Where a drone's folding arm meets its hinge, this piece grips the arm's tube from outside and gives the hinge's locking collar a track to slide on. Measure outward from the hinge's joint face. The 40 mm tube starts at 20.5 mm, against a hinge plug 48 mm across whose spigot fills the tube to 66 mm; tube and spigot share an upright hole for an M4 bolt at 53 mm. The collar's 7 mm wide end, with a 45 mm O-ring, slides between 20.5 and 45 mm and must be stopped there. Beyond 45 mm the space is free as far as 150 mm. Rotor lift bends the arm by up to 61 N m at the sleeve's inner end. Left and right arms use the same piece, outdoors; 1,200 a year.

Two jobs set the shape: a round, smooth neck for the collar, and a clamp that closes on the tube. Both come from aluminium 6061-T6 tube, with neck and bore turned together and the lug milled afterwards. Anodising protects it in the wet.

The bore is 40.06 mm. The neck is 45 mm across and 24.5 mm long, which is the collar's track, and its tapered end leads the O-ring on. Even if this 2.5 mm wall took all 61 N m, the stress would be 18 MPa.

From 45 to 66 mm a 14 mm high lug stands on one side. Its inner face stops the collar. A 1.5 mm slit runs in from the mouth, and two M3 screws, 11 mm apart, close it on the tube; the spigot inside keeps the tube from being crushed. The M4 bolt passes right through, with a spot-faced seat above and below. As those seats match, the sleeve can be turned over for the other hand.

The model, in FreeCAD:

```python
"""Arm sleeve."""

import math

import FreeCAD as App
import Part
from FreeCAD import Vector

CLEAR = {3: 3.4, 4: 4.5, 5: 5.5}  # clearance holes of the metric screws
LEAD = 0.5  # lead-in chamfers
TUBE_D = 40
TUBE_PLAY = 0.06
SLEEVE_D = 45
SLEEVE_END = 66
LUG_H, LUG_L, LUG_Y, LUG_FILLET, PINCH_Y, PINCH_PITCH = 14, 21, 29.5, 6.5, 25.7, 11
SLIT_W, SLIT_D, SLIT_Y, SLEEVE_SLIT = 1.5, 40, 36, 59  # the saw, and where its middle runs
BOLT_X, BOLT_SEAT, BOLT_SPOT = 53, 21.8, 9
PLUG_L = 20.5
SIDES = (-1, 1)
SOCKET_PINCH = [-SLEEVE_END + LUG_L / 2 + k * PINCH_PITCH / 2 for k in (-1, 1)]
SLEEVE_PINCH = [-x for x in SOCKET_PINCH]


def spun(profile):
    """A body of revolution about x from its outline, (radius, place along the axis)."""
    points = [Vector(a, r, 0) for r, a in profile]
    face = Part.Face(Part.makePolygon(points + points[:1]))
    return face.revolve(Vector(0, 0, 0), Vector(1, 0, 0), 360)


def rod(d, start, end):
    """A cylinder between two points."""
    start, end = Vector(*start), Vector(*end)
    return Part.makeCylinder(d / 2, (end - start).Length, start, end - start)


TUBE_BORE = TUBE_D + TUBE_PLAY


def lugged(height):
    """A sleeve's section with a lug of that height on its folding side."""
    r = SLEEVE_D / 2
    reach = r + LUG_FILLET
    cz = height / 2 + LUG_FILLET
    cy = math.sqrt(reach**2 - cz**2)
    # the fillet's ends on the circle and on the lug, and its middle
    on_circle = (cy * r / reach, cz * r / reach)
    on_lug = (cy, height / 2)
    half = (math.atan2(-cz, -cy) - math.pi / 2) / 2
    middle = (cy + LUG_FILLET * math.cos(half - math.pi / 2 + math.pi / 2),
              cz + LUG_FILLET * math.sin(half - math.pi / 2 + math.pi / 2))
    toward = Vector(0, -cy / reach, -cz / reach) + Vector(0, 0, -1)
    toward.normalize()
    middle = (cy + LUG_FILLET * toward.y, cz + LUG_FILLET * toward.z)

    def at(point, side):
        return Vector(0, point[0], side * point[1])

    corner = (LUG_Y, height / 2)
    edges = [
        Part.Arc(at(on_circle, 1), Vector(0, -r, 0), at(on_circle, -1)),
        Part.Arc(at(on_circle, -1), at(middle, -1), at(on_lug, -1)),
        Part.LineSegment(at(on_lug, -1), at(corner, -1)),
        Part.LineSegment(at(corner, -1), at(corner, 1)),
        Part.LineSegment(at(corner, 1), at(on_lug, 1)),
        Part.Arc(at(on_lug, 1), at(middle, 1), at(on_circle, 1)),
    ]
    return Part.Face(Part.Wire([e.toShape() for e in edges]))


def pinch_cuts(screws, slit_end):
    """Slit, pinch screws' holes and seats, and the cross bolt of a sleeve."""
    slit = Part.makeCylinder(SLIT_D / 2, SLIT_W, Vector(slit_end, SLIT_Y, -SLIT_W / 2))
    cuts = [Part.makeBox(2 * (SLEEVE_END - slit_end), SLIT_D, SLIT_W,
                         Vector(slit_end, SLIT_Y - SLIT_D / 2, -SLIT_W / 2))]
    for x in screws:
        cuts.append(rod(3, (x, PINCH_Y, -LUG_H), (x, PINCH_Y, 0)))
        cuts.append(rod(CLEAR[3], (x, PINCH_Y, 0), (x, PINCH_Y, LUG_H)))
        cuts.append(rod(6, (x, PINCH_Y, LUG_H / 2), (x, PINCH_Y, LUG_H)))
    cuts.append(rod(CLEAR[4], (BOLT_X, 0, -SLEEVE_D), (BOLT_X, 0, SLEEVE_D)))
    for up in SIDES:
        cuts.append(rod(BOLT_SPOT, (BOLT_X, 0, up * BOLT_SEAT), (BOLT_X, 0, up * SLEEVE_D)))
    return slit.multiFuse(cuts).removeSplitter()


SLEEVE_INSIDE = [(TUBE_BORE / 2 + LEAD, PLUG_L), (TUBE_BORE / 2, PLUG_L + LEAD), (TUBE_BORE / 2, SLEEVE_END)]
SLEEVE_NECK = [(SLEEVE_D / 2 - LEAD, PLUG_L), (SLEEVE_D / 2, PLUG_L + 1.5), (SLEEVE_D / 2, SLEEVE_END - LUG_L)]

sleeve = spun([(0, PLUG_L), *SLEEVE_NECK, (0, SLEEVE_END - LUG_L)])
section = lugged(LUG_H).translated(Vector(SLEEVE_END - LUG_L, 0, 0))
sleeve = sleeve.fuse(section.extrude(Vector(LUG_L, 0, 0))).removeSplitter()
sleeve = sleeve.cut(spun([(0, PLUG_L), *SLEEVE_INSIDE, (0, SLEEVE_END)]))
sleeve = sleeve.cut(pinch_cuts(SLEEVE_PINCH, SLEEVE_SLIT)).removeSplitter()

result = sleeve
Part.show(result)
```
